An engine's 25.4 mm shaft drives a three-plunger pump through this part at 3,400 rpm and 21 N·m. Positions are from the middle plunger, positive away from the engine. The engine's face is at -134 mm; its shaft is 73.8 mm long, with a 6.35 mm key that reaches 15.6 mm from the axis and spans -127 to -76.2. A needle bearing with a 40 mm bore spans -79 to -57, and a 40 mm shaft seal -88 to -81. A 25 mm ball bearing spans 57 to 74 and locates the shaft. Aluminium rods with undivided eyes, 36 mm bore and 15 mm wide, sit at -32, 0 and 32; they go on from the ball-bearing end. They need a 9 mm stroke, 120 degrees apart, and push with 4.1 kN each, two at a time. Splash oil. 4,000 a year.

Undivided rods must slide over everything between the ball-bearing end and their place. So the throws are eccentrics, 35.95 mm across and offset 4.5 mm, and nothing on that side is larger. The necks between them are 26 mm, just inside the eccentrics' lowest point at 13.5 mm radius.

A rod steps sideways in each neck. Those between the eccentrics are 16 mm long, and so is the one beside the ball bearing: 1 mm more than a rod's width. For this, the 32 mm shoulder that backs the bearing is only 1 mm thick. One of 2 mm would leave a neck of 15 mm, a rod's own width, and a rod would jam there unless the shaft were tilted.

Two loaded rods bend a neck with about 200 N·m, or 115 MPa. Fillets of 1.5 mm at the necks' ends lower the stress peak there.

The engine end is hollow: a 25.43 mm socket, 72 mm deep, leaves 2.2 mm beyond the engine's shaft. The 40 mm journal keeps 4.3 mm of steel over the keyway, which ends in a run-out groove for the tool. A 45 mm collar backs the needle bearing. A circlip groove holds the ball bearing.

The rods run directly on the eccentrics, so the surface must be hard and the core tough. The shaft is forged in 16MnCr5, turned, case-hardened and ground.

The part in CadQuery (millimetres):

```python
"""Crankshaft."""

from math import cos, radians, sin
import cadquery as cq

PTO_Y = 140
PTO_D = 25.4
KEY_W = 6.35
PUMP_Y = 274
PITCH = 32
THROW = 4.5
BORES, PHASES = (-PITCH, 0, PITCH), (90, 210, 330)
ECC_D, ECC_W, NECK_D, HOLLOW_D, COLLAR_D, COLLAR_L, ABUTMENT_D, ABUTMENT_L = 36, 16, 26, 40, 45, 10, 32, 1  # the abutment is thin, to leave a rod room to step sideways beside it
NECK_R = 1.5  # the fillet at each end of the crankshaft's necks
HOLLOW_END, HOLLOW_FLOOR = PTO_Y - PUMP_Y + 4, PTO_Y - PUMP_Y + 76
BEARING_Y, BEARING_D = 57, 62
END_BEARING = (25, BEARING_D, 17)
SHAFT_CLIP = (23.9, 1.2, 1.3)
PLAY = 0.05
SHAFT_GRIP = 0.01


def spun(rows):
    """Revolves an outline of (diameter, height) rows about the Z axis."""
    return cq.Workplane("XZ").polyline([(d / 2, z) for d, z in rows]).close().revolve(360, (0, 0, 0), (0, 1, 0))


ECCENTRICS = [(THROW * cos(radians(a)), THROW * sin(radians(a)), y) for a, y in zip(PHASES, BORES)]
CLIP_Z, KEY_TOP, KEYWAY_L = BEARING_Y + END_BEARING[2], 15.7, 56
SHAFT_END, SOCKET_D, KEYWAY_W = CLIP_Z + 4, PTO_D + 0.03, KEY_W + PLAY  # it slides on the largest shaft and key of the standard
END_JOURNAL, DRIVE_JOURNAL = END_BEARING[0] + SHAFT_GRIP, HOLLOW_D + 3 * SHAFT_GRIP  # k5; and n5 where the shaft is hollow and no clip holds the ring
RUN_OUT_D, RUN_OUT = 32, (HOLLOW_END + KEYWAY_L - 1, HOLLOW_END + KEYWAY_L + 3)  # the keyway ends in a groove
NECKS = list(zip((COLLAR_L - BEARING_Y, *[y + ECC_W / 2 for y in BORES]), (*[y - ECC_W / 2 for y in BORES], BEARING_Y - ABUTMENT_L)))

seat, drive, (groove, _, width) = END_JOURNAL, DRIVE_JOURNAL, SHAFT_CLIP
collar, abutment = NECKS[0][0] + NECK_R, NECKS[-1][1] - NECK_R
shaft = spun([
    (0, SHAFT_END), (seat - 2, SHAFT_END), (seat, SHAFT_END - 1), (seat, CLIP_Z + width), (groove, CLIP_Z + width), (groove, CLIP_Z), (seat, CLIP_Z), (seat, BEARING_Y),
    (ABUTMENT_D, BEARING_Y), (ABUTMENT_D, abutment), (NECK_D, abutment), (NECK_D, collar),
    (COLLAR_D, collar), (COLLAR_D, -BEARING_Y), (drive, -BEARING_Y), (drive, HOLLOW_END + 2), (drive - 2, HOLLOW_END),
    (SOCKET_D + 1, HOLLOW_END), (SOCKET_D, HOLLOW_END + 0.5), (SOCKET_D, HOLLOW_FLOOR), (0, HOLLOW_FLOOR),
])
shaft = shaft.cut(cq.Workplane("XY", origin=(0, 0, RUN_OUT[0])).circle(RUN_OUT_D / 2).extrude(RUN_OUT[1] - RUN_OUT[0]))

for x, y, z in ECCENTRICS:
    shaft = shaft.union(
        cq.Workplane("XY", origin=(x, y, z - ECC_W / 2 - NECK_R)).circle((ECC_D - PLAY) / 2).extrude(ECC_W + 2 * NECK_R)
    )

for z0, z1 in NECKS:
    neck = cq.Sketch().push([(NECK_D, (z0 + z1) / 2)]).rect(NECK_D, z1 - z0).reset().vertices().fillet(NECK_R)
    shaft = shaft.cut(cq.Workplane("XZ").placeSketch(neck).revolve(360, (0, 0, 0), (0, 1, 0)))

keyway = cq.Workplane("XY", origin=(0, 0, HOLLOW_END)).box(KEY_TOP, KEYWAY_W, KEYWAY_L, centered=(False, True, False))
result = shaft.cut(keyway)
```
